The dust box of a cleaning robot lifts out by hand and drops back onto a steel shelf. Two air passages meet there, and neither may leak to the room or to the other.

Datum: the rear passage's axis on the shelf's top.
- Two round spigots point down from the box: 36 mm across at the datum, and 30.5 mm across 71 mm ahead of it. Each is 7 mm long, and its tip tapers over the last 2 mm, to 34 mm behind and 28.5 mm in front.
- The box's foot should stand 4 mm above the shelf. The shelf's openings are 40 mm and 36.4 mm across.
- Suction is up to 2.3 kPa.
- Free room on the shelf ends 47 mm behind the datum, and 41 mm ahead of the front spigot's axis.
- It is emptied daily, by people in a hurry, without latches.
- Yearly need: 300.

With no latch to press the box down, a face seal would depend on the box's weight. I seal on the spigots' sides instead: the two holes are cut 1.5 mm smaller than the spigots, at 34.5 and 29 mm. The foam stretches by 4 to 5% and grips all round, which also holds the box in place. The tapered tips end 0.5 mm narrower than the holes, so they enter and open them as the box goes in. Holes 3 mm smaller than the spigots would stretch by about a tenth and grip harder, but the tips' ends would be 1 mm wider than the holes: they would land on the foam and could fold its edge under or leave the box standing high.

One piece of 4 mm closed-cell foam serves both passages. It keeps their distance right and sets the foot's height. About 39 mm of foam lies between the holes, so air can't easily cross from one to the other.

The outline is two arcs, of 44 and 23 mm radius, joined by straight tangents. It supports the box's foot, laps the shelf by nearly 5 mm round the front opening for adhesive, and stays 3 mm inside the room behind. Laser-cutting from sheet needs no tool.

CAD program (CadQuery, mm):

```python
"""Dust seal. Its two holes grip the box's spigots.

The origin lies on the shelf's top, 31 mm behind the brief's datum, and -y points ahead.
SHELF_Z and CUP_TOP are heights over the floor.
"""

import math
import cadquery as cq

HEAVY = 3
SHELF_Z = 245
SHELF_TOP = SHELF_Z + HEAVY
CUP_Y = -31
CUP_TOP = 468
CUP_DRAFT = 1
RISER_Y = -102
RISER_D = 38
SEAL_T = 4
STANDPIPE_D = 36
SPIGOT_GRIP = 0.75  # less than the 1 mm by which the spigots' tips taper, so that they enter the holes
CUP_FOOT = SHELF_TOP + SEAL_T


def teardrop(a, ra, b, rb):
    """Two circles, at y = a and, ahead of it, y = b, and their common tangents."""
    sin = (ra - rb) / (a - b)
    cos = math.sqrt(1 - sin**2)
    xa, ya = ra * cos, a - ra * sin
    xb, yb = rb * cos, b - rb * sin
    return (
        cq.Workplane("XY")
        .moveTo(xa, ya)
        .threePointArc((0, a + ra), (-xa, ya))
        .lineTo(-xb, yb)
        .threePointArc((0, b - rb), (xb, yb))
        .close()
    )


def taper(height):
    return height * math.tan(math.radians(CUP_DRAFT))


SPIGOTS = [(CUP_Y, STANDPIPE_D / 2), (RISER_Y, RISER_D / 2 - taper(CUP_TOP - CUP_FOOT))]

result = teardrop(CUP_Y, 44, RISER_Y, 23).extrude(SEAL_T)
for y, r in SPIGOTS:
    d = round(2 * (r - SPIGOT_GRIP), 1)
    result = result.faces(">Z").workplane(origin=(0, y, 0)).hole(d)
```
